On each spray head of a drone a small cup holds an anti-drip valve with a strainer. The lid closes the cup, brings the liquid in, and comes off by hand when the strainer is cleaned. Heights from the cup's rim.
- Cup: M28 x 1.5 internal thread, 12.3 mm deep, the first 2 mm plain; flange 42 mm across.
- A flat gasket, 39 x 28.2 x 1.5 mm, lies on the rim.
- The valve's collar, 15 mm across, is level with the rim and carries a 13 x 6 x 1.5 mm gasket.
- Both gaskets are to be squeezed to 1.2 mm.
- Supply: silicone hose, 5 mm bore, 8 mm outside; it should push on without tools.
- Pressure: 0.4 bar in work, 0.7 bar at most.
- Crop chemicals, sunlight.
- 1,000 a year.

Both gaskets start level with the rim and need the same squeeze, so one flat underside can press them together. That fixes the lid's layout: a 3 mm disc with a threaded ring below and a hose barb above.

The ring carries the M28 x 1.5 thread and reaches 9 mm below the disc, inside the cup's thread. It is hollow, nearly 22 mm wide, so it passes round the valve's collar. A relief at the root of the thread lets the lid screw right home.

The disc is 47 mm across and stands 2.5 mm out all round the cup's flange, which gives fingers a hold.

The barb has two ridges of 7.2 mm over a 6.4 mm neck. A 5 mm hose stretches well over them, so I expect it to hold 0.7 bar without a clip; that needs a test.

PP resists the chemicals. Plain PP turns brittle in sunlight, though, so the lid must be moulded from a UV-stabilised grade. The blank is moulded, and thread and barb are turned afterwards, so no parting line crosses a seal.

The part in build123d (millimetres):

```python
"""Cup lid, barb up. Its origin is the middle of the disc's top, 4.2 mm above the cup's rim once the gaskets are squeezed."""

from build123d import *

LID_THREAD = 28
LID_PITCH = 1.5
LID_D = 47
LID_T = 3
LID_BARB = 21
LID_PLUG = 12
LID_SPOUT = [(4.4, 7), (3.6, 8.5), (3.2, 9.5), (3.2, 12), (3.6, 13), (3.2, 15.5), (3.2, 17), (3.6, 18), (3, LID_BARB)]
RELIEF, RELIEF_DEEP = {1: 1.6, 1.5: 2.5}, 0.7  # a thread's relief: width by pitch, and depth in pitches
LEAD_IN = 0.6


def half_section(points):
    """Half the section of a round piece, as (radius, height)."""
    with BuildSketch(Plane.XZ) as section:
        Polygon(*points, align=None)
    return section.sketch


def threaded_end(d, pitch, tip, shoulder):
    """The outline of a turned thread from its chamfered tip down to the relief at its shoulder."""
    r, root, relief = d / 2, d / 2 - RELIEF_DEEP * pitch, shoulder + RELIEF[pitch]
    return [(r - LEAD_IN, tip), (r, tip - LEAD_IN), (r, relief), (root, relief), (root, shoulder)]


plug = [(r, -z) for r, z in threaded_end(LID_THREAD, LID_PITCH, LID_PLUG, LID_T)]
spout = LID_SPOUT

with BuildPart() as part:
    rim, hollow = LID_D / 2, LID_THREAD / 2 - 2.9
    revolve(half_section([(2.3, -LID_T), (hollow - 0.2, -LID_T), (hollow, -LID_PLUG), *plug, (rim, -LID_T), (rim - 0.1, -1), (rim - 1.1, 0),
                          (4.8, 0), *spout, (2, LID_BARB)]), Axis.Z)

result = part.part
```
